In a caster's swivel head this fixed piece holds the lower ball row and gives the swivel lock something to catch. From the mounting face down, a flat plate ends at 5 mm and this piece is clamped against it, on a stem hexagon of 9 mm across flats whose tail is headed over below. Eighteen 4.5 mm balls run round it on a 27.8 mm circle centred at 10.2 mm, inside a turning crown with a 32.5 mm bore. To lock, four radial prongs, 1.5 mm wide and 15 degrees apart, rise until their tops are at 13.9 mm, with their tips 14.85 mm from the axis; released, they drop below 17 mm. Loads are 540 N from the balls, on one side, and 4.1 Nm from the prongs. The lock must catch within 15 degrees of swing. 500,000 a year are made.

Balls and prongs both need a hard surface, but the prongs must never notch the path of the balls. I therefore make a cup with two separate zones, drawn from 1.5 mm DC01 sheet, case hardened to 58 HRC and zinc plated.

The flat middle has a hexagon hole of 9.1 mm across flats, which carries the 4.1 Nm into the stem. The wall drops steeply to an unbroken track of 2.35 mm radius that bears on the balls at a slant, so it centres the crown as well as holding it up.

Beyond the track the rim slopes down at 26 degrees to 31.6 mm across, 0.45 mm clear of the crown all round. It carries 24 teeth, one every 15 degrees to suit the prongs. The gaps are 2.2 mm wide, which gives a 1.5 mm prong room to drop in, and their roots lie on a 28.4 mm circle, outside the ball circle. They open along the press stroke, so one trimming hit cuts them all.

The model, in FreeCAD:

```python
"""Lower race."""

from math import cos, radians, sin, sqrt, tan
import FreeCAD as App
import Part
from FreeCAD import Vector

COLLAR_H = 3.5
KEY_AF = 9
KEY_PLAY = 0.1
CAP_D, CAP_H, DOME_R, SKIRT_ANGLE = 41, 8.5, 6.5, 15
CAP_T = 1.5
CROWN_D = 36.5
FORK_T = 2
BALL_D = 4.5
BALL_PLAY = 0.1
COIN_H = 0.2  # the upper row runs in two grooves, coined this deep into cap and crown
GROOVE_R = BALL_D / 2 + BALL_PLAY
TRACK_R = CROWN_D / 2 - FORK_T - GROOVE_R
DOME_CORNER = CAP_D / 2 - CAP_H * tan(radians(SKIRT_ANGLE))
DOME_X = DOME_CORNER - DOME_R * tan(radians(45 - SKIRT_ANGLE / 2))
UPPER_Z = sqrt((DOME_R - CAP_T + COIN_H - GROOVE_R) ** 2 - (TRACK_R - DOME_X) ** 2) - DOME_R
LOWER_Z = UPPER_Z + COIN_H - 2 * GROOVE_R - FORK_T
RACE_T, RACE_D, RACE_WALL_ANGLE, RACE_RIM_ANGLE = 1.5, 31.6, 75, 26
TEETH, TOOTH_GAP, TOOTH_ROOT_D, TOOTH_R = 24, 2.2, 28.4, 0.5
RACE_Z = -COLLAR_H - CAP_T
AXIS = Vector(0, 0, 1)


def polar(length, angle):
    return Vector(length * cos(radians(angle)), 0, length * sin(radians(angle)))


def outline(corners):
    """A face from its corners: (x, z) or (x, z, radius)."""
    points = [Vector(x, 0, z) for x, z, *_ in corners]
    starts, ends, arcs = [], [], []
    for i, (_, _, *radius) in enumerate(corners):
        corner = points[i]
        start = end = corner
        arc = None
        if radius:
            r = radius[0]
            back = (points[i - 1] - corner).normalize()
            ahead = (points[(i + 1) % len(points)] - corner).normalize()
            half = back.getAngle(ahead) / 2
            start = corner + back * (r / tan(half))
            end = corner + ahead * (r / tan(half))
            middle = corner + (back + ahead).normalize() * (r / sin(half) - r)
            arc = Part.Arc(start, middle, end).toShape()
        starts.append(start)
        ends.append(end)
        arcs.append(arc)
    edges = []
    for i, arc in enumerate(arcs):
        edges.append(Part.LineSegment(ends[i - 1], starts[i]).toShape())
        if arc:
            edges.append(arc)
    return Part.Face(Part.Wire(edges))


def race_skin(inset):
    """Corners of the race's skin, from the axis to the rim, inset into the sheet."""
    half_turn = (RACE_WALL_ANGLE - RACE_RIM_ANGLE) / 2
    groove_r = GROOVE_R + inset
    groove = Vector(TRACK_R, 0, LOWER_Z) + polar(
        groove_r / cos(radians(half_turn)), 270 - RACE_RIM_ANGLE - half_turn
    )
    top = RACE_Z - inset
    shoulder = groove.x - (top - groove.z) / tan(radians(RACE_WALL_ANGLE))
    rim_z = groove.z - (RACE_D / 2 - groove.x) * tan(radians(RACE_RIM_ANGLE))
    return [
        (0, top),
        (shoulder, top, 2 * RACE_T - inset),
        (groove.x, groove.z, groove_r),
        (RACE_D / 2, rim_z),
    ]


profile = outline([*race_skin(0), *reversed(race_skin(RACE_T))])
# the seam of the revolved faces lies in a tooth gap
profile = profile.rotated(Vector(), AXIS, 180 / TEETH)
race = profile.revolve(Vector(), AXIS, 360)

key_r = (KEY_AF + KEY_PLAY) / 2 / cos(radians(30))
key_corners = [
    Vector(key_r * cos(radians(60 * i)), key_r * sin(radians(60 * i)), 0) for i in range(6)
]
key_hole = Part.Face(Part.makePolygon([*key_corners, key_corners[0]])).extrude(
    Vector(0, 0, -RACE_D)
)

tooth_gap = Part.makeBox(
    2 * TOOTH_GAP, TOOTH_GAP, RACE_D, Vector(TOOTH_ROOT_D / 2, -TOOTH_GAP / 2, -RACE_D)
)
upright = [e for e in tooth_gap.Edges if abs(e.tangentAt(e.FirstParameter).z) > 0.5]
tooth_gap = tooth_gap.makeFillet(TOOTH_R, upright)
tooth_gaps = Part.makeCompound(
    [tooth_gap.rotated(Vector(), AXIS, (180 + 360 * i) / TEETH) for i in range(TEETH)]
)

result = race.cut(key_hole).cut(tooth_gaps)
Part.show(result)
```
